Between hip and knee, an exoskeleton's left thigh changes length by 70 mm in 10 mm steps; this is its inner member. All heights are below a 5 mm fore-and-aft hinge pin in the hip link. The link's end face lies at 5.5 mm, has a pocket 32 mm long and 17.5 wide that reaches 6.2 above the pin, and must swing about 11° each way. A lined channel guides a section of 56 × 20 mm. Its mouth travels from 20.5 to 90.5 mm, and the knee drive begins 126 mm beyond the mouth. A latch tooth, 6 mm wide and 4.5 thick, enters the rear edge 8 mm inside the mouth, leaning 27° with its tip away from the mouth. A 3 mm stop pin, 48 mm inside and 20.5 behind the middle, reaches 2 mm into the wearer's side. A 4 mm cable passes, with a slack loop 32 mm wide and a plug needing 14 × 10 mm. A 1 mm plastic cover, 41.3 mm wide and 100.9 long, is glued flush over the cable on the wearer's side, before the plug goes through. Peak loads are 41 Nm of twist and 40 Nm of bending. Build 50 a year.

I mill it from 6061 and paint it. A 56 × 20 mm bar ends 144.5 mm below the pin, which keeps it clear of the knee drive at the shortest setting.

Two lugs, 7.1 mm thick and 10 wide, reach up into the link's pocket. Their middles are 24.5 mm apart, so 41 Nm of twist puts 1,670 N on each. Acting 7.5 mm above the root, that bends a lug at 106 MPa, under half the yield. The roots have a 1.5 mm radius. The shoulder lies 2 mm below the link's face, which gives the swing.

The bar is hollowed from the wearer's side to 37.5 mm wide for the cable's loop, under a 2 mm outer skin. The hollow sits off centre and leaves 13 mm of metal at the rear for the eight notches and the stop groove. Below the lugs I keep a solid head of 16 mm against the twist. A way 14 mm wide and 11 deep crosses it for the cable with its plug on. The cover takes 1 mm of that depth and leaves the 10 that the plug needs; a way only 10 mm deep would be 1 mm too shallow. Behind it 9 mm of metal remain.

The part in FreeCAD (millimetres):

```python
"""Left thigh slider. The origin is on the hip's axis: x runs rearward, y up and z away from the wearer. The hinge pin lies along x at y = -71.5, z = 23."""

import math
import FreeCAD as App
import Part
from FreeCAD import Vector

THIGH = 394
PIN_D = 5
SIDE_PIN, MID_W, SHOULDER = 71.5, 23, 79
LUG, LUG_ROOT = (8.7, 15.8), 1.5
SLIDER_T = 20
EDGE_R = 4
THIGH_HALF = 28
THIGH_MOUTH = 252
THIGH_INSERT = 74
THIGH_SLIDE = (-50, 20)
NOTCH_PITCH, NOTCH, TOOTH_U = 10, (5.4, 7, 4.6), 8
NOTCH_SLANT = 27  # the flanks stand square to the latch's pivot, so that no load lifts it
STOP_INSET = 7.5
SLIP = 0.05
ALONG_X = Vector(1, 0, 0)
ALONG_Y = Vector(0, 1, 0)
ALONG_Z = Vector(0, 0, 1)


def block(x0, x1, y0, y1, z0, z1, r=0, along=ALONG_Z):
    """A box between two corners; r rounds its four edges along one axis."""
    box = Part.makeBox(x1 - x0, y1 - y0, z1 - z0, Vector(x0, y0, z0))
    if r:
        box = box.makeFillet(r, [e for e in box.Edges if abs(e.tangentAt(e.FirstParameter).dot(along)) > 0.99])
    return box


def notch_places(mouth, way, travel):
    return [mouth + way * (TOOTH_U + u) for u in range(travel[0], travel[1] + 1, NOTCH_PITCH)]


def notch_row(half, mouth, way, travel):
    """The latch's notches in a shallow groove on the rear edge."""
    row = notch_places(mouth, way, travel)
    pockets = [block(half - 0.5, half + 1, min(row) - 4, max(row) + 4, MID_W - 4.5, MID_W + 4.5, 1.6, ALONG_X)]
    notch = block(-NOTCH[2], 3, -NOTCH[0] / 2, NOTCH[0] / 2, -NOTCH[1] / 2, NOTCH[1] / 2, 1.1, ALONG_X)
    notch = notch.rotated(Vector(0, 0, 0), ALONG_Z, -way * NOTCH_SLANT)
    for s in row:
        pockets.append(notch.translated(Vector(half, s, MID_W)))
    return pockets


def stop_groove(half, mouth, way, travel, stop_u):
    """The groove in which the sleeve's pin ends the travel."""
    low, high = sorted(mouth + way * (stop_u + u + math.copysign(0.2, -u)) for u in travel)
    x, z, r = half - STOP_INSET, MID_W - SLIDER_T / 2, 3.4 / 2
    wire = Part.Wire([
        Part.LineSegment(Vector(x - r, high, z), Vector(x - r, low, z)).toShape(),
        Part.Arc(Vector(x - r, low, z), Vector(x, low - r, z), Vector(x + r, low, z)).toShape(),
        Part.LineSegment(Vector(x + r, low, z), Vector(x + r, high, z)).toShape(),
        Part.Arc(Vector(x + r, high, z), Vector(x, high + r, z), Vector(x - r, high, z)).toShape(),
    ])
    return Part.Face(wire).extrude(Vector(0, 0, 2.5))


THIGH_STOP_U = 48


def hinge_lugs(part):
    """Two lugs on the shoulder of the part that hangs from a link, with a radius round their roots."""
    for x0, x1 in ((-LUG[1], -LUG[0]), LUG):
        part = part.fuse(block(x0, x1, -SHOULDER, 5 - SIDE_PIN, MID_W - 5, MID_W + 5, 1, ALONG_Y))
    part = part.removeSplitter()
    roots = []
    for e in part.Edges:
        c = e.CenterOfMass
        if abs(c.y + SHOULDER) < 0.01 and abs(c.x) < LUG[1] + 1 and abs(c.z - MID_W) < 6:
            roots.append(e)
    part = part.makeFillet(LUG_ROOT, roots)
    return part.cut(Part.makeCylinder((PIN_D + SLIP) / 2, 2 * LUG[1], Vector(-LUG[1], -SIDE_PIN, MID_W), ALONG_X))


SLIDER_END = THIGH_MOUTH - THIGH - THIGH_INSERT
SLIDER_ROOM = (-THIGH_HALF + 1.5, THIGH_HALF - 13)
COVER_T = 1
SLIDER_HEAD = 16  # the solid end under the lugs
PLUG_WAY, PLUG_WAY_R = 14, 4  # width and corner radius of the plug's way through the head


def make_left_thigh_slider():
    inner, mouth = MID_W - SLIDER_T / 2, THIGH_MOUTH - THIGH
    part = block(-THIGH_HALF, THIGH_HALF, SLIDER_END, -SHOULDER, inner, inner + SLIDER_T)
    part = part.makeFillet(EDGE_R, [e for e in part.Edges
                                    if e.CenterOfMass.z > inner + SLIDER_T - 0.01 and abs(e.CenterOfMass.x) > THIGH_HALF - 0.01])
    part = hinge_lugs(part)
    pockets = [
        block(SLIDER_ROOM[0] + 4, SLIDER_ROOM[1], SLIDER_END - 10, -SHOULDER - SLIDER_HEAD, inner, inner + SLIDER_T - 2, 6.2),  # cable way
        block(SLIDER_ROOM[0] + 2, SLIDER_ROOM[1] + 2, SLIDER_END - 10, -SHOULDER - 2, inner, inner + COVER_T, 2.2),
        block(-PLUG_WAY / 2, PLUG_WAY / 2, -SHOULDER - SLIDER_HEAD - 2, -SHOULDER + 1, inner - PLUG_WAY_R - 1, MID_W + COVER_T, PLUG_WAY_R, ALONG_Y),  # passes the cable's plug, so that the thigh comes off; 10 deep under the cover
    ]
    pockets += notch_row(THIGH_HALF, mouth, -1, THIGH_SLIDE)
    pockets.append(stop_groove(THIGH_HALF, mouth, -1, THIGH_SLIDE, THIGH_STOP_U))
    for pocket in pockets:
        part = part.cut(pocket)
    return part.removeSplitter()


result = make_left_thigh_slider()
Part.show(result)
```
